- Seat of a foot-to-floor toy; a 25 kg child sits astride.
- Datum: top of the torso's deck on the centre line, level with two rear lugs. Distances run forward, up and to the side.
- Deck: reaches 180 mm forward and falls 3° to each side. The body beside it is at most 138 mm wide. Ahead of the deck's front step, the body's rounded back stands about 40 mm above the deck.
- Legs: beside the skirt from 115 to 232 mm forward, at least 71 mm from the centre line. Their tops reach nearly to the deck's height.
- Lugs: 58 mm to each side, upper face 18 mm below the datum, 3.4 mm thick, each with a 4.6 mm slot open to the outside. They can be reached from below.
- A tongue 36 mm wide points rearward from the deck's front step. It lies 8 to 12 mm above the deck and ends 163 mm forward.
- Proof load: 750 N down on the seat's hollow.
- Hollow no more than 84 mm above the deck.
- Garage cold, −10 °C.
- 30,000 a year.

The proof load should go straight into the deck, so the fastenings stay out of its way. Four cross ribs, about 2 mm thick, stand on the deck 168, 115, 75 and 24 mm forward of the lugs. The hollow is lowest midway between the two middle ribs, so each of these can take up to 750/2 = 375 N. A strip 100 mm long, 2 mm thick and 39 mm high, with hinged edges and a modulus of 1000 MPa, buckles at π² × 1000 × 67/39² = 430 N; the skin holds the rib's upper edge, which about doubles that. The 3 mm skin spans at most 53 mm between the ribs. A lengthwise rib ties them together.

The front rib has a window that slides over the torso's tongue. At the rear, two bosses stand on the lugs and take 4.2 mm screws from below, so no screw head shows on the seat.

The hollow is 42 mm above the deck, and a roll behind it rises 28 mm more to keep the child from sliding back. The skirt hangs over the deck's edge and hides the joint.

Impact-grade PP takes the cold. The skirt's edge is the mould's stepped parting line, and a side core from the front forms the window.

The part in build123d (millimetres):

```python
"""Saddle. x runs rearward and z up from the floor; the brief's datum is at (580, 0, 286)."""

import math
from collections import namedtuple
from functools import cache
from build123d import *

STRONG_WALL = 3.0
RIB = 1.8
Screw = namedtuple("Screw", "d length pilot boss well floor clear")
BIG = Screw(4.2, 19, 3.2, 8.0, 9.0, 3.0, 4.6)
DECK = 286
DECK_DRAFT = 3
SADDLE_LUG, SADDLE_SCREW_Y = (580, 268), 58
SADDLE = ((384, 76, 334), (396, 75, 332), (430, 74, 329), (485, 72, 328), (540, 73, 331), (580, 77, 338), (606, 81, 345))
SADDLE_ROLL = ((586, 74, 335), (593, 77, 340), (599, 82, 351), (607, 85, 356), (615, 82, 351), (620, 75, 338))
SADDLE_FOOT, SADDLE_FULL = 232, 2.6
SKIRT = ((380, 292), (387, 277), (395, 268), (415, 272), (432, 284), (438, 263), (456, 251), (501, 246), (569, 242), (586, 246), (600, 254), (610, 265), (615, 269))
SADDLE_RIBS = (412, 465, 505, 556)
TONGUE_Z = 294
TONGUE_T = 4
TONGUE_HALF = 18
CUT = Mode.SUBTRACT
FLOOR = -7
SKY = 400


def tan(angle):
    return math.tan(math.radians(angle))


def polar(radius, angle, about=(0, 0)):
    return about[0] + radius * math.cos(math.radians(angle)), about[1] + radius * math.sin(math.radians(angle))


def dot(a, b):
    return a[0] * b[0] + a[1] * b[1] + a[2] * b[2]


def unit(a):
    length = math.sqrt(dot(a, a))
    return a[0] / length, a[1] / length, a[2] / length


def solid_of(loops):
    solid = Solid(Shell([Face(Wire.make_polygon(loop)) for loop in loops]))
    return solid if solid.volume > 0 else Solid(solid.wrapped.Complemented())


def inset(outline, by):
    """An outline with its sides moved inward."""
    way = math.copysign(1, sum(p[0] * q[1] - q[0] * p[1] for p, q in zip(outline, [*outline[1:], outline[0]])))
    moved = []
    for o, p, q in zip([outline[-1], *outline], outline, [*outline[1:], outline[0]]):
        a, b = unit((o[1] - p[1], p[0] - o[0], 0)), unit((p[1] - q[1], q[0] - p[0], 0))
        moved.append(tuple(p[k] + way * by * (a[k] + b[k]) / (1 + dot(a, b)) for k in (0, 1)))
    return moved


def slab(outline, z0, z1, draft=0, wall=0):
    """An outline at z0, drawn to z1; with draft it narrows on the way."""
    rings = [[(*p, z) for p in inset(outline, wall + abs(z - z0) * tan(draft))] for z in (z0, z1)]
    sides = [[rings[0][k - 1], rings[0][k], rings[1][k], rings[1][k - 1]] for k in range(len(outline))]
    return solid_of([*rings, *sides])


def rect(x0, x1, y0, y1):
    return (x0, y0), (x1, y0), (x1, y1), (x0, y1)


def strip(a, b, width):
    """The outline of a rib from a to b."""
    n = unit((a[1] - b[1], b[0] - a[0], 0))
    return tuple((p[0] + s * n[0] * width / 2, p[1] + s * n[1] * width / 2) for p, s in ((a, 1), (a, -1), (b, -1), (b, 1)))


def post(at, d, z0, z1, draft=0):
    """A round boss, pin or hole, d across at z0; with draft it narrows toward z1."""
    plane = Plane((*at, z0), (1, 0, 0), (0, 0, 1 if z1 > z0 else -1))
    length = abs(z1 - z0)
    return Solid.make_cone(d / 2, d / 2 - length * tan(draft), length, plane) if draft else Solid.make_cylinder(d / 2, length, plane)


def arch(x, y0, y1, z0, z1, full):
    """A section across X: an arch from y0 to y1 that stands on z0 and reaches z1, with draft at its feet."""
    half, high = (y1 - y0) / 2, z1 - z0
    points = []
    for k in range(15):
        turn = math.pi * k / 14
        reach = (abs(math.cos(turn)) ** full + abs(math.sin(turn)) ** full) ** (-1 / full)
        rise = abs(math.sin(turn)) * reach
        points.append(Vector(x, y0 + half + (half - 0.06 * high * rise) * math.cos(turn) * reach, z0 + high * rise))
    ways = [Vector(0, -0.06 * high, way * high) * (math.pi / 14) for way in (1, -1)]
    return Wire([Edge.make_spline(points, ways, parameters=list(range(15)), scale=False), Edge.make_line(points[-1], points[0])])


def barrel(rows, full, wall=0, floor=FLOOR, steps=22):
    """A smooth half body along X through rows (x, y0, y1, top), closed flat at both ends."""
    first, last = rows[0][0] + wall, rows[-1][0] - wall
    slopes = []
    for a, b, c in zip([rows[0], *rows], rows, [*rows[1:], rows[-1]]):
        rates = [[(v - u) / (q[0] - p[0]) for u, v in zip(p, q)] for p, q in ((a, b), (b, c)) if p != q]
        slopes.append([2 * p * q / (p + q) if p * q > 0 else 0 for p, q in zip(rates[0], rates[-1])])
    wires = []
    for i in range(steps):
        x = first + (last - first) * (0.5 * i / (steps - 1) + 0.25 - 0.25 * math.cos(math.pi * i / (steps - 1)))
        k = max([0, *(j for j in range(len(rows) - 1) if rows[j][0] <= x)])
        h = rows[k + 1][0] - rows[k][0]
        at = lambda t: [(1 + 2 * t) * (1 - t) ** 2 * a + t * (1 - t) ** 2 * h * p + t * t * (3 - 2 * t) * b + t * t * (t - 1) * h * q for a, b, p, q in zip(rows[k], rows[k + 1], slopes[k], slopes[k + 1])]
        row, ahead = at((x - rows[k][0]) / h), at((x + 0.1 - rows[k][0]) / h)
        thick = [wall * math.hypot(1, (v - u) / 0.1) for u, v in zip(row, ahead)]
        wires.append(arch(x, row[1] + thick[1], row[2] - thick[2], floor, row[3] - thick[3], full))
    return Solid.make_loft(wires)


def under(line):
    """All that lies below a line of (x, z), drawn across Y: the core's side of a stepped parting."""
    curve = [(line[0][0] - 200, line[0][1]), *line, (line[-1][0] + 200, line[-1][1]), (line[-1][0] + 200, -SKY), (line[0][0] - 200, -SKY)]
    return Solid.extrude(Face(Wire.make_polygon([(x, -SKY, z) for x, z in curve])), (0, 2 * SKY, 0))


def height(shape, at):
    """How high a shape is over a point."""
    return max(p.Z for p, _ in shape.find_intersection_points(Axis((*at, 0), (0, 0, 1))))


Form = namedtuple("Form", "skin room below holes tongues slides", defaults=((), (), ()))


def screw_boss(room, at, screw, end):
    """A boss that reaches from the wall to `end`, and its pilot hole."""
    roof = min(height(room, polar(screw.pilot / 2, a, at)) for a in (10, 130, 250))
    return post(at, screw.boss, end, roof + 25, -0.6), post(at, screw.pilot + 0.1, end - 1, min(roof, end + 10.5 * screw.pilot), 0.55)


def rib(a, b, z0=FLOOR, z1=95, thick=RIB):
    """A rib whose free edge is at z0."""
    return slab(strip(a, b, thick - 0.4), z0, z1, -0.55)


def deck_roof():
    """All that lies under the torso's deck, which falls to both sides by its draft."""
    ridge = [(y, DECK - abs(y) * tan(DECK_DRAFT)) for y in (-120, 0, 120)]
    return Solid.extrude(Face(Wire.make_polygon([(300, y, z) for y, z in (*ridge, (120, 100), (-120, 100))])), (400, 0, 0))


def saddle_shape(wall):
    with BuildPart() as shape:
        for rows, steps in ((SADDLE, 12), (SADDLE_ROLL, 13)):
            rows = [(x - 8 * bool(wall and x == SADDLE[0][0]), -half, half, top) for x, half, top in rows]
            add(barrel(rows, SADDLE_FULL, wall, SADDLE_FOOT, steps))
        add(slab(rect(SADDLE_ROLL[-1][0], 660, -99, 99), SADDLE_FOOT - 1, 380, -4, -wall), mode=CUT)
        if not wall:
            add(slab(rect(340, SADDLE[0][0] - 0.3, -99, 99), SKIRT[1][1], 380, -3), mode=CUT)
    return shape.part


@cache
def saddle_form():
    inside = saddle_shape(STRONG_WALL)
    posts = [screw_boss(inside, (SADDLE_LUG[0], way * SADDLE_SCREW_Y), BIG, SADDLE_LUG[1] + 0.08) for way in (1, -1)]
    with BuildPart() as room:
        add(inside)
        add([rib((x, -90), (x, 90), DECK - 4, 350, 2) - deck_roof() for x in SADDLE_RIBS], mode=CUT)  # they stand on the deck
        add([rib((SADDLE_RIBS[0], 0), (SADDLE_RIBS[-1], 0), DECK + 20, 350, 2), *(boss for boss, _ in posts)], mode=CUT)
        add([pilot for _, pilot in posts])
    window = slab(rect(340, SADDLE_RIBS[0] + 3, -TONGUE_HALF - 1, TONGUE_HALF + 1), TONGUE_Z - 0.25, TONGUE_Z + TONGUE_T + 0.8)
    return Form(saddle_shape(0), room.part, under(SKIRT), slides=[(window, (-1, 0, 0))])


form = saddle_form()
mirrored = None

with BuildPart() as piece:
    add(form.skin)
    add([form.below], mode=CUT)
    if form.room:
        add(form.room, mode=CUT)
    if form.tongues:
        add(list(form.tongues))
    if form.holes or form.slides:
        add([*form.holes, *(core for core, _ in form.slides)], mode=CUT)
    if mirrored:
        mirror(about=mirrored, mode=Mode.REPLACE)

result = piece.part
```
